A robot's camera mast folds backward by hand. Two side plates on the fixed lower tube carry the fold; this is the one for the tube's right side. Datum: the tube's centreline, and its lowest cross hole. Rear and up are positive.

- The tube is 30 mm deep and ends at 43.9 mm. It has holes for M4 screws at 0, 10, 20 and 30 mm on the centreline, with threaded bars behind them. The first and last are reamed to 6 mm for hollow dowels 5 mm long, half of which stand out.
- The tube that folds starts at 44 mm when upright. Both tubes are 25 mm wide, and the hinge lets the upper one shift 0.2 mm to either side.
- All pins are 6 mm: the pivot at 28 mm rearward and 37 mm up; two lock pins 24 mm forward, at 38 and 22 mm; and a place for one lock pin when folded, at 21.5 and 28 mm.
- Each plate bears 0.9 kN up or down at the pivot and the same, opposed, at the lock pins, with 125 N rearward at the pivot.
- Hands work close to it, in the wet. Ten a year.

The pins' places matter most here, so I mill the plate from 6061 and ream the four pin holes and both dowel seats from one zero. The seats are masked when it is anodised.

It is 6.35 mm thick, so 900 N on a 6 mm pin is 24 MPa. The dowels work harder. They are 30 mm apart and must take the couple back into the tube: (900 × 52 + 125 × 22) / 30 + 125 / 2 is about 1.7 kN on the upper one, or 114 MPa on a seat 2.5 mm deep. 6061-T6 bears that, and the screws are left only to clamp.

The outline follows the holes: a narrow foot down the tube, widening at the top to reach the pivot behind and the lock pins in front, with at least 4 mm of metal round each pin hole. The screw heads sit in 0.8 mm spot faces. The outer edge is chamfered 0.8 mm for the sake of hands; the inner face lies flat against the fixed tube up to 43 mm.

From there upward that face is milled back 0.5 mm, across the whole width. The plate runs 1 mm up beside the folding tube, and a face flat to the top would leave it no gap, so the tube could rub or jam as the mast is raised. The relief leaves 0.3 mm when the tube has shifted, and starts 2 mm above the highest pin hole. The left plate needs the same 0.5 mm, and I have asked its designer for it.

The model, in CadQuery:

```python
"""Right hinge cheek. x counts rearward from the tube's centreline, and y upward, with the tube's lowest cross hole at y = 330. The inner face is z = 0, and the plate lies below it."""

import cadquery as cq

CLEAR = {2.5: 2.9, 3: 3.4, 4: 4.5, 5: 5.5, 6: 6.6, 8: 9}  # ISO 273
COUNTERBORE = {3: 6, 4: 7.6, 5: 9.5}

FOLD_Z = 374
BAR_HOLES = (0, 10, 20, 30)
HOLLOW_DOWEL, DOWEL_SEAT = (4.2, 6, 5), 2.5  # m6, round the first and last screw of each row at the fold, half in the tube and half in the plate
SPOT_FACE = 0.8
PIVOT = (28, 367)
PIVOT_D = 6
LOCK_PINS = [(-24, 368), (-24, 352)]
FOLDED_PIN = (21.5, 358)
CHEEK_T, CHEEK_EDGE, CHEEK_ROW = 6.35, 0.8, [330 + s for s in BAR_HOLES]
RELIEF_START, RELIEF = FOLD_Z - 1, 0.5  # from this height up the inner face stands back, clear of the folding tube, which can shift 0.2
PIN_LEAD = 0.3

# corners (x, y, radius)
OUTLINE = [
    (-15, 322, 2),
    (11, 322, 2),
    (14, 337, 4),
    (35, 350, 4),
    (35, FOLD_Z + 1, 5),
    (-32, FOLD_Z + 1, 3),
    (-32, 345, 3),
    (-15, 338, 4),
]


def hole_of(*profile):
    """A round cutter with its mouth at z = 0: corners (r, z)."""
    return cq.Workplane("XZ").polyline([(0, 0), *profile]).close().revolve(360, (0, 0), (0, 1))


def drill(part, hole, points):
    return part.cut(cq.Workplane("XY").pushPoints(points).eachpoint(lambda place: hole.val().moved(place)))


def pin_seat(d, depth):
    """Reamed, over a flat floor that keeps the pin from wandering."""
    r, pilot = d / 2, d / 2 - 0.1
    return hole_of(
        (r + PIN_LEAD, 0), (r, -PIN_LEAD), (r, -depth), (pilot, -depth), (pilot, -depth - 0.5), (0, -depth - 0.5)
    )


def through_seat(d, depth, lead):
    r = d / 2
    return hole_of((r + lead, 0), (r, -lead), (r, lead - depth), (r + lead, -depth), (0, -depth))


def make_right_hinge_cheek():
    part = cq.Workplane("XY").polyline([(x, y) for x, y, _ in OUTLINE]).close().extrude(-CHEEK_T)
    for x, y, r in OUTLINE:
        part = part.edges(cq.selectors.NearestToPointSelector((x, y, -CHEEK_T / 2))).fillet(r)
    part = part.faces("<Z").edges().chamfer(CHEEK_EDGE)

    relief = cq.Workplane("XY", origin=(-40, RELIEF_START, -RELIEF)).box(80, 3, RELIEF, centered=False)
    part = part.cut(relief)

    # for ISO 4762 screws, from the outer face
    row = [(0, y) for y in CHEEK_ROW]
    outer = cq.Workplane("XY", origin=(0, 0, -CHEEK_T))
    part = part.cut(outer.pushPoints(row).circle(COUNTERBORE[4] / 2).extrude(SPOT_FACE))
    part = part.cut(outer.pushPoints(row).circle(CLEAR[4] / 2).extrude(CHEEK_T))

    part = drill(part, pin_seat(HOLLOW_DOWEL[1], DOWEL_SEAT), [row[0], row[-1]])
    return drill(part, through_seat(PIVOT_D, CHEEK_T, PIN_LEAD), [PIVOT, *LOCK_PINS, FOLDED_PIN])


result = make_right_hinge_cheek()
```
